The palm side of a pair of snips needs a soft, non-slip cover over a steel channel 12 mm wide; measured from the handle's pivot, with x to the rear and y outward, the channel's back lies at y = 23.5, its inner edge rises from y = 10.3 at x = 52 to 15.5 at x = 148 and then to 18.5 at x = 168, where the channel ends, with barbs 0.4 mm high on the inner edge at x = 115, 127 and 139. The hand presses with up to 300 N around x = 140 and must slide neither forward past x = 90 nor off the end, and the cover must stay beyond y = 3 to clear the opposite grip. It is pushed on from the rear without glue, meets oil, sweat and frost, and is needed 30,000 times a year.

TPE is soft enough to stretch over the steel and suits injection moulding over a side core. The pocket tapers by 0.5° a side. At x = 148 it is 1.7 mm narrower than the channel, so the grip clamps the steel and the barbs bite into it. The same taper lets the core pull out.

The body is 17 mm thick, with walls of about 2 to 5 mm round the steel as far as x = 150. A guard stands 10 mm above the outer side between about x = 81 and 97 and stops the hand from sliding forward. It is solid, which costs cooling time.

Behind the steel the last 17 mm is solid, thins down and curves outward to y = 37, which forms a hook behind the palm. One face has a shallow sunk panel, 48 × 10.5 mm.

CAD program (FreeCAD, mm):

```python
"""Post grip."""

from math import radians, sqrt, tan
import FreeCAD as App
import Part
from FreeCAD import Vector

SHEET, BEND_R, HANDLE_W = 2, 1.6, 12
BACK_Y = 23.5
WAIST = (45.5, 9.9)
HEEL, END_X, END_Y = (148, 15.5), 168, 18.5  # the walls taper to the heel, and then to the end in the grip's tip
WALL_TOP = HANDLE_W / 2
GRIP_DRAFT, GRIP_FULLNESS, GUARD_FULLNESS, MOUTH_CHAMFER = 1.5, 4, 2.2, 0.7
POCKET_DRAFT = 0.5  # the pocket narrows, so the soft grip is stretched over the handle
POST_GRIP = dict(
    body=[(52.5, 8, 27, 8.5), (58, 8.3, 27.2, 8.5), (72, 9, 27.5, 8.5), (90, 10, 27.5, 8.5), (110, 10.6, 27.4, 8.5), (128, 11, 27.2, 8.5),
          (142, 11.5, 27.2, 8.3), (153, 12.3, 27.8, 8), (161, 13.3, 30.3, 7.7), (167.5, 15, 32.5, 6.7),  # thinner where no core reaches
          (172.5, 17.2, 35.3, 5.3), (178, 21, 37.3, 4.5), (182, 25, 37, 3.9), (184.5, 29, 35, 2.6), (185.2, 31, 33.5, 1.2)],
    guard=[(22, 79, 104, 6), (26, 80, 99, 6), (29.5, 81.5, 93.5, 6), (33, 82, 90.5, 5.5), (36, 83, 89, 4.3), (37.5, 84.5, 87.5, 2)],
    nick=[(153, 28.5), (161.5, 29.5), (162, 33)],
    panel=(56, 104, 13, 23.5, 8))  # sunk field: from and to along, from and to across, height of its floor


def conic(fullness, start, corner, end):
    """The hyperbola stretched to run from start to end, tangent to the lines to the corner."""
    curve = Part.BezierCurve()
    curve.setPoles([Vector(*start), Vector(*corner), Vector(*end)])
    curve.setWeight(2, fullness)
    return curve.toShape()


def rib(x, y0, y1, z, fullness=GRIP_FULLNESS):
    """Four conic quarters across x, widest at the parting. Fullness must be above 1; 4 is nearly square."""
    middle = (y0 + y1) / 2
    inset = min(z * tan(radians(GRIP_DRAFT)), (y1 - y0) / 4)
    edges = []
    for height in (z, -z):
        for y, way in ((y0, 1), (y1, -1)):
            edges.append(conic(fullness, (x, y, 0), (x, y + way * inset, height), (x, middle, height)))
    return Part.Wire(edges)


def smooth_loft(ribs):
    """A solid through the ribs, with surfaces of degree 8 at most."""
    return Part.makeLoft(ribs, True, False, False, 8)


def grip_body(grip):
    mouth, c = grip["body"][0], MOUTH_CHAMFER
    body = smooth_loft([rib(*row) for row in grip["body"]])
    lip = smooth_loft([rib(mouth[0] - c, mouth[1] + c, mouth[2] - c, mouth[3] - c), rib(*mouth)])
    guard = smooth_loft([rib(y, -x1, -x0, z, GUARD_FULLNESS) for y, x0, x1, z in grip["guard"]])
    guard = guard.rotated(Vector(0, 0, 0), Vector(0, 0, 1), 90)
    corners = [Vector(x, y, -HANDLE_W) for x, y in grip["nick"]]
    nick = Part.Face(Part.makePolygon(corners + corners[:1])).extrude(Vector(0, 0, 2 * HANDLE_W))
    x0, x1, y0, y1, z = grip["panel"]
    panel = Part.makeBox(x1 - x0, y1 - y0, 1, Vector(x0, y0, z))
    upright = [e for e in panel.Edges if abs(e.tangentAt(e.FirstParameter).z) > 0.9]
    panel = panel.makeFillet(1, upright)
    return body.fuse(lip).fuse(guard).cut(nick).cut(panel)


def quarter(start, corner, end):
    """The quarter circle that rounds a square corner."""
    centre = start + end - corner
    return Part.Arc(start, centre + (corner - centre) * (1 / sqrt(2)), end).toShape()


def pocket(grip):
    """The room for the handle."""
    ribs = []
    for x, y0 in WAIST, HEEL, (END_X + 0.5, END_Y):
        close = max(x - grip["body"][0][0], 0) * tan(radians(POCKET_DRAFT))
        y1, z, r = BACK_Y - close, WALL_TOP - close, min(BEND_R + SHEET, (BACK_Y - y0) / 2)
        # each side's start and end, and then the corner after it
        points = [Vector(x, y, height) for y, height in (
            (y0 + 0.5, -z), (y1 - r, -z), (y1, -z),
            (y1, -z + r), (y1, z - r), (y1, z),
            (y1 - r, z), (y0 + 0.5, z), (y0, z),
            (y0, z - 0.5), (y0, -z + 0.5), (y0, -z),
        )]
        edges = []
        for i in range(0, 12, 3):
            edges.append(Part.LineSegment(points[i], points[i + 1]).toShape())
            edges.append(quarter(points[i + 1], points[i + 2], points[(i + 3) % 12]))
        ribs.append(Part.Wire(edges))
    return Part.makeLoft(ribs, True, True)


grip = POST_GRIP

result = grip_body(grip).cut(pocket(grip))
Part.show(result)
```
